Design the cloth panel over the first link of the index finger in an air-driven glove, 20,000 a year. Take the knuckle's axis, on the finger's centre line, as datum. The finger is 21 mm across. A knuckle band ends 4 mm behind the datum on top, and the panel must join it. An actuator's foot, 14 mm long and 19 mm wide, sits on top, centred 19 mm ahead; the next foot starts at 47 mm, on the panel that follows, and the joint between the panels must keep 8 mm from either foot's stitches. The actuators' push returns through the cloth as a lengthwise pull of up to 31 N. The palm side stays open, but on the thumb's side the cloth also has to cover the finger's root down to the web.

Lengthwise pull decides the cloth: 1.5 mm neoprene, die cut with its least stretch along the finger. It rolls half round the finger at 12 mm outside radius and needs no shaping.

The panel starts 10.5 mm behind the knuckle, so it laps the band by about 6 mm on top, enough for a seam that carries the full pull. It ends at 39 mm, between the two feet and well clear of both rows of stitches. There the section is about 39 mm round, so 31 N is 0.8 N/mm.

On the far side the cloth stops 2 mm under the centre line, which leaves the palm side bare. On the thumb's side a skirt hangs 17.5 mm under it to cover the root. The skirt runs to 10 mm ahead of the knuckle, then slants up to the plain edge. A 17 mm radius there lets a binding follow the edge without puckering.

CAD program (OpenSCAD, mm):

```openscad
// Knuckle back. Only its side toward the thumb has the skirt.

$fn = 96;

THIN_CLOTH = 1.5;
FINGER_R = 12;  // over the cloth
FIRST = 45;  // link
KNUCKLE_TUCK = 10.5;
BACK_SEAM = 6;
SIDE_EDGE = 2;  // a finger back ends this far under the centre line
// where the index finger's back reaches down to the web of the thumb
SKIRT_TO = 10;
SKIRT_SLANT = 5;
SKIRT_DEPTH = 17.5;
SKIRT_R = 17;
SKIRT_CORNER_R = 3;

module arch(r, depth) {
    circle(r);
    translate([-r, -depth]) square([2 * r, depth]);
}

// The index finger's back as seen from the side, down to its edge toward the thumb.
module skirt_outline() {
    offset(r = SKIRT_CORNER_R) offset(delta = -SKIRT_CORNER_R)
        offset(r = -SKIRT_R) offset(delta = SKIRT_R)
            polygon([
                [-FIRST, -SKIRT_DEPTH],
                [SKIRT_TO, -SKIRT_DEPTH],
                [SKIRT_TO + SKIRT_SLANT, -SIDE_EDGE],
                [FIRST, -SIDE_EDGE],
                [FIRST, 2 * FINGER_R],
                [-FIRST, 2 * FINGER_R]
            ]);
}

// The cloth's cross section, with the side away from the thumb cut short.
module section() {
    difference() {
        arch(FINGER_R, 2 * SKIRT_DEPTH);
        arch(FINGER_R - THIN_CLOTH, 3 * SKIRT_DEPTH);
        translate([0, -SIDE_EDGE - 3 * SKIRT_DEPTH])
            square([2 * FINGER_R, 3 * SKIRT_DEPTH]);
    }
}

// Cross seams, glued and blind stitched, lie here and where the pocket starts: under a bellows,
// 8 mm or more from any anchor's stitches. They bear 1 N/mm at most
back_seam = FIRST - BACK_SEAM;

// A flat panel, rolled half round the finger.
// It laps the knuckle band by a full seam allowance, since the bellows' push returns through that seam.
module knuckle_back() {
    intersection() {
        translate([-KNUCKLE_TUCK, 0, 0])
            rotate([90, 0, 90])
                linear_extrude(height = back_seam + KNUCKLE_TUCK)
                    section();
        rotate([90, 0, 0])
            linear_extrude(height = 4 * FINGER_R, center = true)
                skirt_outline();
    }
}

knuckle_back();
```
